The arm of an inspection robot turns on a 60-tooth spur gear, module 1.5, 20° and 7 mm wide. Your part drives it from a gearmotor at 10 rpm, with the axes 67.5 mm apart, and it must also be the slipping member of an overload clutch.

The clutch's hub has a 13.95 mm journal, on which the part turns when it slips. A dry friction washer of 25 mm outside diameter bears on each of its faces, and a spring presses the stack together with 515 N. It slips at 3.1 N m. The stack leaves 7 mm between the washers.

It works under a closed cover, out of the wet. Ten are needed a year.

The centre distance leaves one choice: 67.5 mm at module 1.5 makes 90 teeth together, so this gear has 30. The arm then turns at half the motor's speed.

The gear is a plain disc without a hub, since the clutch holds it by its faces. They are flat, 7 mm apart, and the tooth roots begin at 41 mm diameter, well outside the 25 mm washers. The bore is reamed to 14 mm, so it runs on the journal with 0.05 mm of play and slips without wobbling.

At the slip torque the teeth carry 3.1 N m / 22.5 mm = 138 N. That is about 36 MPa at the root, easy for C45, which also gives the washers a hard, even face. Tooth gaps are cut 0.08 mm wider than half the pitch, for backlash. It is turned, reamed and hobbed, then degreased, because oil on the faces would lower the slip torque.

CAD program (CadQuery, mm):

```python
"""Pan pinion."""

import math
import cadquery as cq

LEAD = 0.5  # lead-in chamfer of seats and shaft ends
MODULE, PINION_TEETH, GEAR_W, BACKLASH = 1.5, 30, 7, 0.08
CLUTCH_BORE = 14


def tooth_gaps(teeth):
    """The gaps of an involute spur gear, 20 degrees, with a tooth on +x."""
    pitch = MODULE * teeth / 2
    base, root, tip = pitch * math.cos(math.radians(20)), pitch - 1.25 * MODULE, pitch + 1.1 * MODULE
    involute = lambda r: math.tan(math.acos(base / r)) - math.acos(base / r)
    half = lambda r: (math.pi * MODULE / 2 + BACKLASH) / (2 * pitch) + involute(r) - involute(pitch)
    start = max(base + 0.05, pitch - MODULE)
    flank = [(r * math.cos(half(r)), r * math.sin(half(r))) for r in (start + (tip - start) * k / 4 for k in range(5))]
    floor = (root, flank[0][1] - 0.15 * MODULE)
    mirrored = [(x, -y) for x, y in reversed(flank)]
    gap = (
        cq.Workplane("XY")
        .moveTo(*flank[0])
        .spline(flank[1:], includeCurrent=True)
        .lineTo(*mirrored[0])
        .spline(mirrored[1:], includeCurrent=True)
        .lineTo(floor[0], -floor[1])
        .lineTo(*floor)
        .close()
        .extrude(GEAR_W)
        .val()
    )
    return cq.Workplane("XY").polarArray(0, 180 / teeth, 360, teeth).eachpoint(lambda loc: gap.moved(loc))


gear = (
    cq.Workplane("XY")
    .circle(MODULE * (PINION_TEETH + 2) / 2)
    .circle(CLUTCH_BORE / 2)
    .extrude(GEAR_W)
    .faces("|Z")
    .edges()
    .chamfer(LEAD)
    .cut(tooth_gaps(PINION_TEETH))
)

result = gear
```
